On the back of a servo motor, where it may reach 105 °C, this base holds a 38 mm encoder board square to a spinning glass disc and keeps dust off the disc. Heights count from the rear bracket's face, which has a 21 mm bore, 3 mm deep, and three M2 threads at 16.3 mm radius, 120° apart; a 12 mm hub passes through the middle with a set screw at height 4 that must be reached from the side, the 25 mm disc spins from 7.6 to 8.1, and the board's underside belongs at 10.5, with 2.2 mm screw holes over the threads and 1.6 mm locating holes at the same radius, 60° from one thread on either side. A cover leaves a space 38.6 mm across, narrowing by 1° a side; the yearly need is 100,000.

The board's height and place must hold at 105 °C, so the base is moulded in PPS with 40 % glass, which stays stiff there.

A 20.9 mm spigot centres it in the bracket's bore with 0.05 mm of play in radius. Three posts, 10.5 mm high, carry the board, and the long M2 screws run down through them into the bracket, so one set of screws clamps both. Two 1.5 mm pegs locate the board.

A ring wall 1.6 mm thick surrounds the disc and ends 0.5 mm below the board. The posts stand in this wall and clear the disc by 1.3 mm. A 3.6 mm slot in the wall lets the set screw's key in, and the 13 mm centre hole clears the hub by 0.5 mm.

Walls and posts have 1° of draft and 0.8 mm radii at their roots. The 38 mm rim is drafted too, to follow the cover.

The part in build123d (millimetres):

```python
"""Encoder base."""

import math
from build123d import *

CHAMFER = 0.4
DRAFT = 1
FRONT_END, HOUSING_L, REAR_T = 16, 60, 10
REAR_Z = FRONT_END + HOUSING_L
REAR_END = REAR_Z + REAR_T
LENGTH = 110
M2_CLEAR = 2.4
INNER_SCREW_R = 16.3
HUB_D = 12
DISC_Z = 93.6
DISC_T = 0.5
OPTICAL_GAP, SENSOR = 1.5, (5, 5, 0.9)  # the sensor reads from 1 to 2, so the gap needs no setting
BOARD_Z = DISC_Z + DISC_T + OPTICAL_GAP + SENSOR[2]
BASE_OD, BASE_T, BASE_SPIGOT, BASE_BORE = 38, 2, (20.9, 1.4), 17.5
POST_0, POST_D, DUST_WALL_T, DUST_WALL_H, KEY_SLOT = 60, 5.2, 1.6, 8, 3.6
ROOT_R = DUST_WALL_T / 2  # where wall and posts stand on the base's floor
PEG_ANGLES = (0, 120)
PEG_D = 1.5
PEG_L = 2.4
PEG_BOSS = 3
COVER_H = LENGTH - REAR_END
UP = (Align.CENTER, Align.CENTER, Align.MIN)
DOWN = (Align.CENTER, Align.CENTER, Align.MAX)


def turned(point, angle):
    c, s = math.cos(math.radians(angle)), math.sin(math.radians(angle))
    return (point[0] * c - point[1] * s, point[0] * s + point[1] * c)


def around(point, count, start=0):
    return [turned(point, start + 360 * k / count) for k in range(count)]


ENCODER_HOLES = around((INNER_SCREW_R, 0), 3, POST_0)  # in the base and the board
BOARD_PEGS = [turned((INNER_SCREW_R, 0), angle) for angle in PEG_ANGLES]


def half_section(points):
    """The face between (diameter, z) points, to be revolved about z."""
    return Face(Wire.make_polygon([(d / 2, 0, z) for d, z in points]))


def drafted(sketch, z, height, angle=DRAFT):
    """A prism on the sketch from z, up or down, that narrows by the draft angle."""
    prisms = []
    for face in sketch.faces():
        prism = Solid.extrude(face.moved(Pos(0, 0, z)), (0, 0, height))
        walls = [f for f in prism.faces() if abs(f.normal_at().Z) < 0.5]
        prisms.append(prism.draft(walls, Plane((0, 0, z), z_dir=(0, 0, height)), angle))
    return prisms


def drafted_box(width, depth, radius, z, height, at=(0, 0), angle=DRAFT):
    with BuildSketch() as plan:
        with Locations(at):
            RectangleRounded(width, depth, radius)
    return drafted(plan.sketch, z, height, angle)


height, lean = BOARD_Z - REAR_END, math.tan(math.radians(DRAFT))
with BuildPart() as base:
    Cylinder(BASE_OD / 2 + 2 * ROOT_R, BASE_T, align=UP)
    Cylinder(BASE_SPIGOT[0] / 2, BASE_SPIGOT[1], align=DOWN)
    chamfer(base.edges().sort_by(Axis.Z)[0], CHAMFER)
    Cylinder(BASE_BORE / 2, BASE_SPIGOT[1], align=DOWN, mode=Mode.SUBTRACT)
    Hole(HUB_D / 2 + 0.5)
    foot, top = BASE_T, BASE_T + DUST_WALL_H
    revolve(half_section([(2 * INNER_SCREW_R + side * (DUST_WALL_T - 2 * lean * (z - foot)), z)
                          for side, z in ((1, foot), (1, top), (-1, top), (-1, foot))]), Axis.Z)
    add(drafted_box(KEY_SLOT, KEY_SLOT, 0.3, foot, DUST_WALL_H, (0, -INNER_SCREW_R), -DRAFT), mode=Mode.SUBTRACT)  # for the set screw's key
    with Locations(*BOARD_PEGS):
        Cone(PEG_BOSS / 2, PEG_BOSS / 2 - lean * top, top, align=UP)
        Cylinder(PEG_D / 2, top + PEG_L, align=UP)
    chamfer(base.edges().group_by(Axis.Z)[-1], CHAMFER)
    with Locations(*ENCODER_HOLES):
        Cone(POST_D / 2, POST_D / 2 - lean * height, height, align=UP)
        Cone(M2_CLEAR / 2 + lean * height, M2_CLEAR / 2, height, align=UP, mode=Mode.SUBTRACT)
    floor = base.edges().filter_by_position(Axis.Z, foot - 0.01, foot + 0.01)
    fillet([edge for edge in floor if abs(math.hypot((edge @ 0.5).X, (edge @ 0.5).Y) - INNER_SCREW_R) < POST_D / 2], ROOT_R)
    Cone(BASE_OD / 2 + lean * COVER_H, BASE_OD / 2 - lean * COVER_H, 2 * COVER_H, mode=Mode.INTERSECT)  # the drafted rim, where the posts' fillets run out

result = base.part
```
